Job: a post on the base plate of a lifting column that holds a bronze nut at height. Take the plate's top face and the column's axis as datum.

The nut's flange, 55 mm across, rests on the post at 226.7 mm. Its 36 mm body hangs 14.2 mm down inside and may shift 0.75 mm sideways. Three shoulder screws hold it, with M4 threads reaching 8 mm down, on a 46 mm circle at 0°, 120° and 240°. Three M4 screws come up through the base plate on the same circle and angles, 9 mm deep.

A turning screw runs down the middle with a 34 mm collar at its foot. Outside, stay within an 80 mm circle.

The post carries 3,000 N down and about 2 N m of torque from the nut. 3,000 a year, dry and enclosed.

Both ends want M4 threads on the same circle, so one constant section can serve the whole height. I extrude it in 6063-T6 with three screw ports built in. The shop then saws it to 226.7 mm, faces both ends square and taps each port 12 mm deep from both ends, which covers the 8 and 9 mm that the screws need.

The bore is 39 mm. The nut's body needs 37.5 mm with its float, and the 34 mm collar passes with 2.5 mm all round.

A 2 mm wall is enough: the plain ring alone has 258 mm², so 3,000 N gives 12 MPa. The ports are 8 mm round bosses that swell out of the wall, blended with 2 mm radii. They also widen the seat under the nut's flange. Across them the post measures 27 mm from the axis, well inside the room allowed.

CAD program (build123d, mm):

```python
"""Sleeve."""

import math
from build123d import *

CLOSED = 305  # over the plates
TAP_DRILL = {3: 2.5, 4: 3.3, 5: 4.2}
PLATE_T = 3
TOP_PLATE_Z = CLOSED - PLATE_T
TOP_BEARING = dict(bore=12, outside=26, height=9, clear=13, corner=0.3, ball=4.762, balls=11)  # 51101
LOW_BEARING = dict(bore=30, outside=47, height=11, clear=32, corner=0.6, ball=6.35, balls=17)  # 51106
SUPPORT_T = 2.5
NUT_SCREW = dict(d=5, length=6, thread=4, thread_l=8, neck=3, neck_l=2, head=9, height=4, key=2.5)
NUT_END_PLAY = 0.2
NUT_FLANGE_T = NUT_SCREW["length"] - NUT_END_PLAY
HOUSING_WEB = 3
TOP_BEARING_Z = TOP_PLATE_Z - HOUSING_WEB - TOP_BEARING["height"]
COLLAR_H = 4
UPPER_NUT_L = 18
UPPER_NUT_Z = TOP_BEARING_Z - COLLAR_H - UPPER_NUT_L
CARRIER_WEB = 5
CARRIER_WELL_DEPTH = 9
LOW_BUSH_Z = UPPER_NUT_Z - CARRIER_WELL_DEPTH
CARRIER_Z = LOW_BUSH_Z - CARRIER_WEB  # the face that lies on the thrust bearing
HOLLOW_BAND_H = 5
LOW_BEARING_Z = CARRIER_Z - LOW_BEARING["height"]
SUPPORT_Z = LOW_BEARING_Z - SUPPORT_T
LOWER_NUT_L = 20
LOWER_NUT_Z = SUPPORT_Z - HOLLOW_BAND_H - LOWER_NUT_L
SLEEVE_BORE = 39
SLEEVE_WALL = 2
SLEEVE_PCD = 46
SLEEVE_BOSS = 8
SLEEVE_THREAD = 12
SLEEVE_TOP = LOWER_NUT_Z + LOWER_NUT_L - NUT_FLANGE_T
SLEEVE_L = SLEEVE_TOP - PLATE_T


def circle(pcd, count, start=0):
    turns = [math.radians(start + 360 * k / count) for k in range(count)]
    return [(pcd / 2 * math.cos(t), pcd / 2 * math.sin(t)) for t in turns]


SLEEVE_SCREWS = circle(SLEEVE_PCD, 3)


def from_above(spots, z):
    return [Location((x, y, z)) for x, y in spots]


def from_below(spots, z=0):
    return [Location((x, y, z), (180, 0, 0)) for x, y in spots]


def sleeve_section():
    """A round extrusion with three M4 screw ports."""
    with BuildSketch() as section:
        Circle(SLEEVE_BORE / 2 + SLEEVE_WALL)
        with Locations(*SLEEVE_SCREWS):
            Circle(SLEEVE_BOSS / 2)
        fillet([v for v in section.vertices() if math.hypot(v.X, v.Y) < SLEEVE_PCD / 2], SLEEVE_WALL)
        Circle(SLEEVE_BORE / 2, mode=Mode.SUBTRACT)
        with Locations(*SLEEVE_SCREWS):
            Circle(TAP_DRILL[4] / 2, mode=Mode.SUBTRACT)
    return section.sketch


section = sleeve_section()
with BuildPart() as sleeve:
    extrude(section, SLEEVE_L)
    with Locations(*from_below(SLEEVE_SCREWS), *from_above(SLEEVE_SCREWS, SLEEVE_L)):
        Hole(4 / 2, SLEEVE_THREAD)

result = sleeve.part
```
